Every engine leaving the works needs a plate with its rating and number, on the exhaust side of the cylinder block where a standing fitter can read it.

The place is a milled strip along the top of the block. Lengths are from the block's rear face, heights down from its top face.

- The strip runs from 0 to 55 mm down. An oil cooler housing stands out below it, from 295 to 886 mm along.
- Cast recesses, 124 mm long and 7 mm deep, interrupt the strip from 11 to 43 mm down. Two of them are centred at 721 and 918 mm, and the plate belongs in this area.
- The block must not be drilled here, as cooling water lies behind.
- The surface reaches about 90 °C and gets oil and dripping water.
- Volume: 50 engines a year, one plate each.

With no drilling allowed, the plate is glued, so its size follows from the metal it can stick to. It is 260 × 42 mm and sits from 655 to 915 mm along. It covers the first recess completely and reaches 59 mm over the second.

Glue then holds on the 73 mm land between the recesses, and on strips of 4 mm above and 6 mm below them. That is about 260 × 42 − (124 + 59) × 32 = 5,060 mm². A plate only as high as the recesses would lose both strips. The lower edge stays 6 mm above the cooler housing.

Aluminium 5052 does not rust under drips and oil. The plate is 1 mm thick, flat and painted black, with 3 mm corners that do not catch a sleeve or a rag. Laser cutting suits 50 a year, as it needs no die.

The model, in CadQuery:

```python
"""Data plate.

x runs from the block's rear face and z up from the crankshaft's axis:
the block's top face is at z = 495, the milled strip at y = -170.
"""

import cadquery as cq

NEAR_Y = -170
DATA_PLATE_T = 1

result = (
    cq.Workplane("XZ", origin=((655 + 915) / 2, NEAR_Y, (446 + 488) / 2))
    .rect(915 - 655, 488 - 446)
    .extrude(DATA_PLATE_T)
    .edges("|Y")
    .fillet(3)
)
```
